Six small muscle-signal amplifiers are stacked in four layers on a prosthetic upper arm, and each needs a case: six a year. The board is 17 × 34 × 1.6 mm. Measured from its centre, the gain trimmer is 1.7 toward one end, where the output lead leaves, and is set from above with a fine screwdriver. At the other end, 17 from the centre, a plug brings in a 2 mm screened electrode cable. The plug must be reachable with the board in place, and the arm's movement must not tug at it. A control cable also has to be tied down across the stack. Parts stand up to 4 mm above the board. Each case may take 25 × 52 × 10 mm. It is used dry and indoors.

Undercut slots inside a closed box, and only six boxes, point to sintered PA12: no tool, no lid and no screws. The case is 21 × 47 × 9 mm; the top one, which takes the tie, is 10 high, and is the one that the program builds.

The board slides in from the output end along two grooves, 1.9 high for its 1.6, and stops where the grooves end. Pressed down in them, it is held by a drop of glue at each groove's mouth; without that, pushing in the plug would slide it out again. It lies 2 mm above the case's underside, which leaves 4.2 mm over it for the parts, and 5.2 in the top case. Floor and roof are 1.2 thick, and 1.8 remains beside the grooves.

Beyond the board the case runs on for the plug. A 12 × 10 mm opening in the roof lets tweezers reach it. The end wall there is 3 mm thick, with a 1.6 mm notch for the cable, open at the top. A notch as wide as the 2 mm cable would not hold it, and a tug would still reach the plug; this one pinches the cable by 0.4 mm, so that a tug ends at the wall.

A 2.4 mm hole lies over the trimmer. Two slots in the roof, 1.6 wide, are for the control cable's tie, which is threaded before the board goes in. The tie passes under the roof and is about 1 mm thick, so in a case 9 mm high it would leave 3.2 mm over the board, where parts may stand 4. The top case, which takes the tie, is therefore 10 mm high, as the brief allows: that gives 5.2 mm over the board, and 4.2 under the tie. The other five take no tie and stay at 9, so the stack grows by only 1 mm; to build them, the height in the program is set to 9.

The model, in build123d:

```python
"""Amplifier case."""

import math
from build123d import *

SUNK_HEAD = 2.24
PRINT_GAP = 0.3
DRILL_POINT = 0.3
BOARD = 1.6
AMPLIFIER_BOARD, AMPLIFIER_CASE, AMPLIFIER_FLOOR = (17, 34), (21, 36, 10), 2  # the top case, with room for the tie; the other five are 9 high
ELECTRODE_CABLE = 2
RELIEF_Y, RELIEF_Z, RELIEF_D = (26, 29), 5.1, ELECTRODE_CABLE - 0.4  # the wall ahead of the plug, and the notch in it that pinches the electrode lead
TIE_Y = 5  # two slots in the roof take a cable tie
TRIMMER_AT = (0, -1.7)  # the gain is set through a hole in the roof
CUT = Mode.SUBTRACT
SIDE = Plane.XZ  # sketches in x and z; its heights count toward -y


def polar(r, angle, centre=(0, 0)):
    return centre[0] + r * math.cos(math.radians(angle)), centre[1] + r * math.sin(math.radians(angle))


def chained(arcs):
    """The face inside a row of corners and three-point arcs, joined by straight lines."""
    edges = []
    for arc, following in zip(arcs, arcs[1:] + arcs[:1]):
        if len(arc) == 3:
            edges.append(Edge.make_three_point_arc(*arc))
        if (following[0] - arc[-1]).length > 1e-6:
            edges.append(Edge.make_line(arc[-1], following[0]))
    return Face(Wire(edges))


def outline(*corners):
    """A sketch through corners (x, y), or (x, y, radius) where they are rounded."""
    arcs = []
    for k, corner in enumerate(corners):
        p = Vector(corner[:2])
        u, v = ((Vector(corners[i % len(corners)][:2]) - p).normalized() for i in (k - 1, k + 1))
        if len(corner) == 2:
            arcs.append([p])
            continue
        r, half = corner[2], math.acos(u.dot(v)) / 2
        arcs.append([p + u * (r / math.tan(half)), p + (u + v).normalized() * (r / math.sin(half) - r), p + v * (r / math.tan(half))])
    return chained(arcs)


def oblong(x0, x1, y0, y1, r=0):
    return outline(*[(*p, r) if r else p for p in ((x0, y0), (x1, y0), (x1, y1), (x0, y1))])


def belt(*circles):
    """A sketch that runs anticlockwise round circles (x, y, radius) as a belt does; a negative radius is a hollow."""
    normals = []
    for a, b in zip(circles, circles[1:] + circles[:1]):
        normals.append(math.degrees(math.atan2(b[1] - a[1], b[0] - a[0]) - math.acos((a[2] - b[2]) / math.dist(a[:2], b[:2]))))
    arcs = []
    for k, (x, y, r) in enumerate(circles):
        sweep = (normals[k] - normals[k - 1]) % math.copysign(360, r)
        arcs.append([Vector(polar(r, normals[k - 1] + sweep * f, (x, y))) for f in (0, 0.5, 1)])
    return chained(arcs)


def slab(sketch, low, high, plane=Plane.XY, mode=Mode.ADD):
    """Extrudes a sketch between two heights above a plane."""
    extrude(plane.offset(low) * sketch, high - low, dir=plane.z_dir, mode=mode)


def hollowed(places, section):
    tool = Solid.revolve(Face(Wire.make_polygon([(d / 2, 0, z) for d, z in section])), 360, Axis.Z)
    add([place * tool for place in places], mode=CUT)


def drilled(places, d, depth, point=False, sunk=0, above=0):
    """Holes into a face; sunk: the size of the ISO 10642 screw whose head they take."""
    head = SUNK_HEAD * sunk
    mouth = [(0, above), (head + 2 * above, above), (d, (d - head) / 2)] if sunk else [(0, above), (d, above)]
    hollowed(places, [*mouth, (d, -depth), (0, -depth - DRILL_POINT * d * point)])


(w, l, h), board = AMPLIFIER_CASE, AMPLIFIER_BOARD[0] / 2
with BuildPart() as case:
    slab(oblong(-w / 2, w / 2, 0, h, 1), -RELIEF_Y[1], l / 2, SIDE)
    slab(oblong(0.8 - board, board - 0.8, 1.2, h - 1.2), -RELIEF_Y[0], l, SIDE, CUT)
    slab(oblong(-board - 0.2, board + 0.2, AMPLIFIER_FLOOR, AMPLIFIER_FLOOR + BOARD + PRINT_GAP), -AMPLIFIER_BOARD[1] / 2, l, SIDE, CUT)
    slab(oblong(-6, 6, l / 2 - 2, RELIEF_Y[0]), h / 2, h, mode=CUT)
    slab(belt((0, RELIEF_Z, RELIEF_D / 2), (0, h + 2, RELIEF_D / 2)), -RELIEF_Y[1], -RELIEF_Y[0], SIDE, CUT)
    for x in (-3.6, 2):
        slab(oblong(x, x + 1.6, TIE_Y - 1.7, TIE_Y + 1.7), h / 2, h, mode=CUT)
    drilled([Pos(*TRIMMER_AT, h)], 2.4, 2)

result = case.part
```
